We need 20,000 short shafts a year to carry steering torque from a clamp into a yoke of weldable 5 mm plate, 35 N m each way for life and 115 N m at times. From the plate's outer face, which is flat for 27 mm round a 16 mm hole countersunk to 17.2 mm, the clamp begins 6 mm out; its bore has 36 teeth (14.85 mm minor, 15.43 pitch, 16 major), and an 8 mm bolt crosses it 15.5 mm out and 10.7 mm off the axis, which must lock the shaft even when loose. The shaft must come out of the clamp and go back at any tooth, stay fixed to the plate for good, and end within 33 mm, where the next joint swings; the shop cannot roll or hob teeth.

A weld needs low carbon, so the shaft is 16MnCr5, left unhardened. It is cold-headed to form the collar and then turned.

The knurled spigot is 0.09 mm tight in the plate and peened to an 18.5 mm head behind it, which holds on if the weld cracks. The 21 mm collar has a 3.5 mm land for a 3 mm fillet, and ends 1 mm short of the clamp.

The 36 gaps are milled with a V cutter, 0.02 mm clear of the bore's flanks, so the shaft slides until it is clamped. The cutter is a pointed 90° end mill set square to the axis, since a disc would run out into the collar. A groove of 4.1 mm radius takes the bolt, with teeth on both sides so that the clamp grips at each end. If all of 115 N m crossed the 13.2 mm core there, it would see 16 × 115,000 / (π × 13.2³) = 255 MPa in shear; the teeth on the collar's side take part of it, and the rest has to be tested for lasting twist. A 1.2 mm chamfer leads the tip in.

The part in CadQuery (millimetres):

```python
"""Stub shaft."""

from math import asin, cos, radians, sin
import cadquery as cq

CENTRES = 84  # from the joint behind the clamp to the joint behind the plate; BOLT_X counts from the first, BASE_X from the second
BOLT_X = 38.5
BOLT_Y = -10.7
TEETH, TOOTH_ANGLE = 36, 80
SHAFT_TEETH = (14.75, 15.37, 15.85)
TIP_R = SHAFT_TEETH[2] / 2
PLATE = 5
BASE_X = 30
COLLAR_D, COLLAR_TOP_D, COLLAR_LAND, COLLAR_L, NECK_R = 21, 19, 3.5, 5, 1  # its land and the plate's flat take a 3 mm fillet; the bead is not drawn
SPIGOT_D = 16.09
PEEN_D = 18.5
PEEN_H = 0.8
SPIGOT_R = 0.5
TEETH_Z, STUB_L, LEAD_IN = 6, 31.5, 1.2
GROOVE_Z, GROOVE_R = CENTRES - BASE_X - BOLT_X, 4.1  # the clamp's bolt lies in this groove


def serration(minor, pitch, major):
    """The corners of all the teeth, round the axis. On the pitch circle, tooth and gap are equally wide."""
    flank = radians(TOOTH_ANGLE / 2)
    root, tip = [(d / 2, asin(pitch / d * sin(flank + radians(90 / TEETH))) - flank) for d in (minor, major)]
    corners = [(r, radians(360 * k / TEETH) + side * half) for k in range(TEETH) for side, (r, half) in ((-1, root), (-1, tip), (1, tip), (1, root))]
    return [(r * cos(a), r * sin(a)) for r, a in corners]


def stub_shaft(spigot_l):
    """Shoulder at z = 0. The teeth lie in the clamp, on both sides of its bolt."""
    spigot, collar = SPIGOT_D / 2, COLLAR_D / 2
    half = (
        cq.Sketch()
        .polygon([(0, -spigot_l), (spigot, -spigot_l), (spigot, 0), (collar, 0), (COLLAR_TOP_D / 2, COLLAR_LAND),
                  (TIP_R, COLLAR_L), (TIP_R, STUB_L - LEAD_IN), (TIP_R - LEAD_IN, STUB_L), (0, STUB_L), (0, -spigot_l)])
        .vertices(cq.selectors.NearestToPointSelector((TIP_R, COLLAR_L, 0)))
        .fillet(NECK_R)
        .reset()
        .vertices(cq.selectors.NearestToPointSelector((spigot, 0, 0)))
        .fillet(SPIGOT_R)
        .reset()
    )
    gaps = (
        cq.Workplane("XY", origin=(0, 0, TEETH_Z))
        .circle(collar)
        .polyline(serration(*SHAFT_TEETH))
        .close()
        .extrude(STUB_L)
    )
    groove = (
        cq.Workplane("XZ")
        .moveTo(-BOLT_Y, GROOVE_Z)
        .circle(GROOVE_R)
        .revolve(360, (0, 0, 0), (0, 1, 0))
    )
    return (
        cq.Workplane("XZ")
        .placeSketch(half)
        .revolve(360, (0, 0, 0), (0, 1, 0))
        .cut(gaps)
        .cut(groove)
    )


peen = cq.Workplane("XY", origin=(0, 0, -PLATE - PEEN_H)).circle(PEEN_D / 2).extrude(PEEN_H)

result = stub_shaft(PLATE).union(peen).edges("<Z").fillet(PEEN_H / 2)
```
